A toy robot's torso (130 g with arms and pilot) swings 40° each way on this part. Datum: waist axis on the hip's flat top; y rearward, z up.

- Hip: 12.6 mm hole, 1.4 deep; 2.3 mm screws at (±12, 0); window x ±3.3, y 11.9 to 16.9, for a 4.5 × 3.5 plug whose two 0.7 mm wires must be held.
- Acetal yoke: sleeve 9.66 mm at z 8 turns in the hub; its shoulder rests there. Two stop lugs, 3.2 wide, radius 12.4 to 18.4, at −10° and 190°, reach down to z 8.3, as does a 4 mm wide lug in front for the return spring, out to radius 14.1.
- Soft sleeves, 8.4 mm outside, 3.6 bore, 5 high, end the swing against up to 105 N mm.
- Return spring: 0.8 wire, mean radius 6.7, lowest coil z 9.3; its legs pinch a 4 mm width at y −16 with 3 N, below the yoke at z 15.2.
- Trim ring: bore 37.1, top z 6.6, 3 mm key in front; hold it down.

Torso rim: radius 21.9. 100,000 a year.

One piece can be bearing, spring anchor and end stop, so these stay true to each other. It is moulded in PA6, which runs well against the acetal yoke with grease.

The bore is 9.9 mm and 9.3 mm long, as the hub's spigot goes down into the hip's hole and centres it there. The top at z 8 carries the torso's weight. Two wells sink the screw heads below the turning yoke.

The posts for the soft sleeves stand at radius 16. A lug touches a sleeve when their centres are asin((4.2 + 1.6) / 16) = 21.3° apart, so the posts go at −10 + 40 + 21.3 = 51.3° and its mirror. They are 4 mm thick, which stretches the sleeves on.

A 4 mm wide lug in front, up to z 14.9, stands between the spring's legs, and a low ring seats the coil. The flange, radius 20.5, laps the trim ring, and a keyway stops it turning. A window passes the plug, and a slot then grips the wires near the axis. At 1.4 mm, the width of the two 0.7 mm wires side by side, it would not hold them. So it is 0.6 mm wide, which nips each wire by 0.1 mm; its 1.7 mm depth from the window takes both, one behind the other.

The model, in CadQuery:

```python
"""Waist hub. Stands on the hip's flat top, which is at z 65 here (COWL_TOP) and at z 0 in the brief: bearing for the yoke, a lug for the return spring, and posts for the buffers."""

import math
import cadquery as cq

DRAFT = 0.55
RIB_DRAFT = 0.6
WALL = 1.4
CLEAR_D = 2.5
HEAD_ROOM_D = 5.2
COWL_TOP = 65
RING_TOP = 71.6
HUB_TOP = 73
HUB_SCREWS, HUB_PILOT_R = [(-12, 0), (12, 0)], 6.2
LEAD_WINDOW, LEAD_Y, LEAD_D = (-3.3, 3.3, 11.9, 16.9), 10.8, 0.7            # the window passes the hit lead's plug
SLEEVE_R = 4.8
YOKE_Z = 80.2
WAIST_SWING, STOP_WAY, STOP_HALF = 40, -10, 1.6
BUFFER_R, BUFFER_D, BUFFER_H, BUFFER_POST_D = 16, 8.4, 5, 4
RETURN_WIRE = 0.8
RETURN_R = 6.7
RETURN_Z, RETURN_TIP, RETURN_HALF = 74.3, 18.4, 2       # the lower leg's height, the legs' reach, half of the lugs that they straddle


def tan(degrees):
    return math.tan(math.radians(degrees))


def polar(r, degrees):
    return r * math.cos(math.radians(degrees)), r * math.sin(math.radians(degrees))


def turned(profile):
    """A profile of (radius, level) revolved about the z axis."""
    return cq.Workplane("XZ").polyline(profile).close().revolve(360, (0, 0, 0), (0, 1, 0))


def pin(d, at, a, b, draft=RIB_DRAFT, lead=0):
    """A round of diameter d at level a, drafted to level b; a lead breaks the far edge."""
    r = d / 2 - abs(b - a) * tan(draft)
    tip = [(r, b - math.copysign(lead, b - a)), (r - lead, b)] if lead else [(r, b)]
    return turned([(0, a), (d / 2, a), *tip, (0, b)]).rotate((0, 0, 0), (0, 0, 1), 37).translate((*at, 0))


def boss(d, at, tip, root):
    """A round of diameter d at its tip, which grows toward its root."""
    return pin(d, at, tip, root, -RIB_DRAFT)


def block(u0, u1, v0, v1, a, b):
    return cq.Workplane("XY").box(u1 - u0, v1 - v0, b - a, centered=False).translate((u0, v0, a))


HUB_SKIRT_R = 18.4
HUB_R = 20.5
BUFFER_AT = polar(BUFFER_R, STOP_WAY + WAIST_SWING + math.degrees(math.asin((BUFFER_D / 2 + STOP_HALF) / BUFFER_R)))
BUFFERS = [(s * BUFFER_AT[0], BUFFER_AT[1]) for s in (1, -1)]

bore, spring_seat = SLEEVE_R + 0.15, RETURN_Z - RETURN_WIRE / 2
hub = turned([
    (bore + 0.1, COWL_TOP - 1.3), (HUB_PILOT_R - 0.2, COWL_TOP - 1.3), (HUB_PILOT_R, COWL_TOP - 1),
    (HUB_PILOT_R + 0.1, RING_TOP), (HUB_SKIRT_R - 1.3, RING_TOP), (HUB_SKIRT_R - 1.2, COWL_TOP + 0.1),
    (HUB_SKIRT_R - 0.1, COWL_TOP + 0.1), (HUB_SKIRT_R, RING_TOP), (HUB_R, RING_TOP), (HUB_R, HUB_TOP), (bore, HUB_TOP),
])
for at in HUB_SCREWS:
    hub = hub.union(boss(7.4, at, COWL_TOP, RING_TOP))

# return spring: its seat, and the lug that its legs straddle
hub = hub.union(turned([(RETURN_R - 0.8, HUB_TOP), (RETURN_R + 0.8, HUB_TOP), (RETURN_R + 0.7, spring_seat), (RETURN_R - 0.5, spring_seat)]))
lug = (
    cq.Workplane("XY", origin=(0, 2.3 - RETURN_TIP, HUB_TOP))
    .rect(2 * RETURN_HALF, 2.6)
    .extrude(YOKE_Z - 0.3 - HUB_TOP, taper=DRAFT)
    .faces(">Z").chamfer(0.3)
)
hub = hub.union(lug)

for at in BUFFERS:
    hub = hub.union(pin(BUFFER_POST_D, at, HUB_TOP, HUB_TOP + BUFFER_H + 0.4, lead=0.4))
    hub = hub.cut(pin(1.8, at, RING_TOP, HUB_TOP + BUFFER_H - 1))

# screw holes, with wells for the heads
for at in HUB_SCREWS:
    hub = hub.cut(pin(HEAD_ROOM_D, at, HUB_TOP + 1, COWL_TOP + WALL))
    hub = hub.cut(pin(CLEAR_D, at, COWL_TOP, HUB_TOP, draft=0))

hub = hub.cut(block(*LEAD_WINDOW, RING_TOP, HUB_TOP).edges("|Z").fillet(0.6))
hub = hub.cut(block(0.05 - LEAD_D / 2, LEAD_D / 2 - 0.05, LEAD_Y - 0.6, LEAD_WINDOW[2] + 1, RING_TOP, HUB_TOP))       # the slot nips the two wires by 0.1, one behind the other

# keyway for the ring
key_lean = (RING_TOP - COWL_TOP) * tan(RIB_DRAFT)
keyway = (
    cq.Workplane("XY", origin=(0, 0.5 - HUB_SKIRT_R, COWL_TOP))
    .rect(3.2 + 2 * key_lean, 3 + 2 * key_lean)
    .extrude(RING_TOP - COWL_TOP, taper=RIB_DRAFT)
)
hub = hub.cut(keyway)

result = hub
```
